A servo motor's friction disc must turn with the shaft and yet slide along it by a fraction of a millimetre; the piece between them passes on 1.1 N m in both directions, with little play, at up to 6000 rpm. From the shaft's shoulder, a ground seat of 14.625 mm runs back 5.6 mm, with a 2.5 mm pin at 2.5 mm that stands out to a radius of 8.5 mm, and a bearing follows at 5.9 mm. The disc goes on from the rear and lies from 0.5 mm ahead of the shoulder to 2.5 mm behind it, with a 21.1 mm square hole of about 3 mm corner radius and a lining that starts at 31 mm diameter. We need 50,000 a year.

A square with a keyed bore would take several cuts from bar, but comes out of a powder press in one stroke. I make it in sintered steel and grind only the bore.

The outside is 21 mm square with R3 corners, which leaves the disc 0.1 mm of play to slide. It is 5 mm long, 0.9 mm short of the bearing.

The bore is 14.6 mm, a press fit of 0.025 mm that carries the torque. The pin is there in case the fit ever slips. Its keyway is 2.6 mm wide and reaches a radius of 8.8 mm. I point it at a corner, where 4.8 mm of wall remains outside it; behind a flat there would be only 1.7 mm.

The rear edge has a 0.4 mm lead-in for the disc, with a 0.2 mm flat land so that the press punch has no feather edge.

The part in FreeCAD (millimetres):

```python
"""Brake hub."""

import FreeCAD as App
import Part
from FreeCAD import Vector

LEAD_IN = 0.4
HUB_BORE = 14.6
PUNCH_LAND = 0.2
BRAKE_HUB_L = 5
BRAKE_HUB_W = 21
BRAKE_HUB_R = 3
HUB_KEYWAY_W, HUB_KEYWAY_TO, HUB_KEYWAY_ANGLE = 2.6, 8.8, 45  # toward a corner, where the wall is thickest


def rounded_box(length, width, height, radius, corner):
    box = Part.makeBox(length, width, height, corner)
    upright = [e for e in box.Edges if e.BoundBox.ZLength > height / 2]
    return box.makeFillet(radius, upright)


def hub_square(height, more=0.0):
    width = BRAKE_HUB_W + more
    return rounded_box(width, width, height, BRAKE_HUB_R + more / 2, Vector(-width / 2, -width / 2, 0))


def hub_hole(bore):
    keyway = rounded_box(HUB_KEYWAY_TO, HUB_KEYWAY_W, BRAKE_HUB_L, 0.3, Vector(0, -HUB_KEYWAY_W / 2, 0))
    keyway.rotate(Vector(0, 0, 0), Vector(0, 0, 1), HUB_KEYWAY_ANGLE)
    return Part.makeCylinder(bore / 2, BRAKE_HUB_L).fuse(keyway)


def hub_blank(bore=HUB_BORE):
    blank = hub_square(BRAKE_HUB_L - LEAD_IN)
    nose = hub_square(BRAKE_HUB_L, -2 * PUNCH_LAND)
    rim = [e for e in nose.Edges if e.CenterOfMass.z > BRAKE_HUB_L - LEAD_IN / 2]
    nose = nose.makeChamfer(LEAD_IN, rim)  # the disc's lead-in, with a land for the punch
    return blank.fuse(nose).cut(hub_hole(bore)).removeSplitter()


result = hub_blank()
Part.show(result)
```
